- Swings the elbow of a robot arm from its shoulder: a shaft turns it, and it pushes a rod.
- Datum: shaft axis. The shaft is 30 mm with an 8 mm key; its seat is 16.5 mm long. It's slid through this piece in place.
- Rod pin 88 mm away: nose 12 mm wide, 3 long, held by an M6 screw. The rod's eye, radius 20, turns 0.5 mm off that face.
- Peak torque 83 N m both ways. The rod then pushes with 2.1 kN at 27° to the line of centres, 7.5 mm off the face.
- Rubber pads stop it at both ends, 39 and 72 mm from the shaft, 12 mm beside the line of centres.
- Room: a lane 20 mm wide; round the shaft, radius 40.
- No play is allowed on the shaft. 300 a year.

The outline is flat, so I laser cut it from C45 plate, face it to 15 mm, and machine the bores, keyway, slit and threads.

Since the torque reverses, a key alone would work loose. The hub is slit and an M8 screw pinches it. At 17 kN, with the screw 22.5 mm from the axis and the hinge 21.7 mm beyond it, friction holds about 0.12 × 17 × 44.2 / 21.7 × 30 = 125 N m. The key only sets the angle. Its keyway lies opposite the slit, where it thins the hinge and helps the hub close.

The arm is 24 mm wide, so its flanks meet both pads squarely. Next to the hub, bending in the plane makes 41 MPa, the rod's offset 31 and its thrust 5. C45 takes that with ease. The pin gets a 12 mm seat and an M6 thread through the full plate.

The model, in CadQuery:

```python
"""Crank."""

import math
import cadquery as cq

CRANK_L = 88
LEAD = 0.5
CLEAR = {3: 3.4, 4: 4.5, 5: 5.5, 6: 6.6, 8: 9}
CRANK_Y, CRANK_HUB, CRANK_TIP, CRANK_SHAFT, KEY = (-12, 3), 25, 12, 30, (8, 7, 20)
CLAMP_EAR, CLAMP_SCREW_X, SLIT = (-31, -16, 20), -22.5, 2   # the crank's clamp: end and faces of its ear
PIN_NOSE = 3

CRANK_T, KEYWAY_TOP = CRANK_Y[1] - CRANK_Y[0], CRANK_SHAFT / 2 + 3.3


def crank_blank():
    end, foot, top = CLAMP_EAR
    foot_x = -math.sqrt(CRANK_HUB**2 - foot**2)         # where the ear's foot meets the hub
    arm_y = math.sqrt(CRANK_HUB**2 - CRANK_TIP**2)      # where the arm meets the hub
    blank = (
        cq.Workplane("XY")
        .moveTo(end, foot)
        .lineTo(foot_x, foot)
        .threePointArc((0, -CRANK_HUB), (CRANK_TIP, arm_y))
        .lineTo(CRANK_TIP, CRANK_L)
        .threePointArc((0, CRANK_L + CRANK_TIP), (-CRANK_TIP, CRANK_L))
        .lineTo(-CRANK_TIP, top)
        .lineTo(end, top)
        .close()
        .extrude(CRANK_T)
    )
    for x, y, radius in [(CRANK_TIP, arm_y, 12), (-CRANK_TIP, top, 3.5), (end, top, 1), (end, foot, 2)]:
        blank = blank.edges("|Z").edges(cq.selectors.NearestToPointSelector((x, y, CRANK_T / 2))).fillet(radius)
    return blank


def make_crank():
    crank = crank_blank()

    # shaft bore
    crank = crank.faces(">Z").workplane(origin=(0, 0, CRANK_T)).hole(CRANK_SHAFT)
    crank = crank.edges(cq.selectors.NearestToPointSelector((0, 0, CRANK_T))).chamfer(LEAD)
    crank = crank.edges(cq.selectors.NearestToPointSelector((0, 0, 0))).chamfer(LEAD / 2)

    # where a pivot pin sits: its spigot's bore and its screw's thread
    crank = crank.faces(">Z").workplane(origin=(0, CRANK_L, CRANK_T)).cboreHole(6, 12, PIN_NOSE + 0.5)
    crank = crank.edges(cq.selectors.NearestToPointSelector((0, CRANK_L, CRANK_T))).chamfer(LEAD)

    keyway = cq.Workplane("XY").box(KEYWAY_TOP, KEY[0], CRANK_T, centered=(False, True, False))   # DIN 6885
    slit = cq.Workplane("XY", origin=(CLAMP_EAR[0], 0, 0)).box(-CLAMP_EAR[0], SLIT, CRANK_T, centered=(False, True, False))
    crank = crank.cut(keyway).cut(slit)

    # the clamp carries the torque; the key only clocks the crank
    clearance = (
        cq.Workplane("XZ", origin=(CLAMP_SCREW_X, CLAMP_EAR[2], CRANK_T / 2))
        .circle(CLEAR[8] / 2)
        .extrude(CLAMP_EAR[2])
    )
    thread = (
        cq.Workplane("XZ", origin=(CLAMP_SCREW_X, 0, CRANK_T / 2))
        .circle(8 / 2)
        .extrude(2.5 - CLAMP_EAR[1])
    )
    return crank.cut(clearance).cut(thread)


result = make_crank()
```
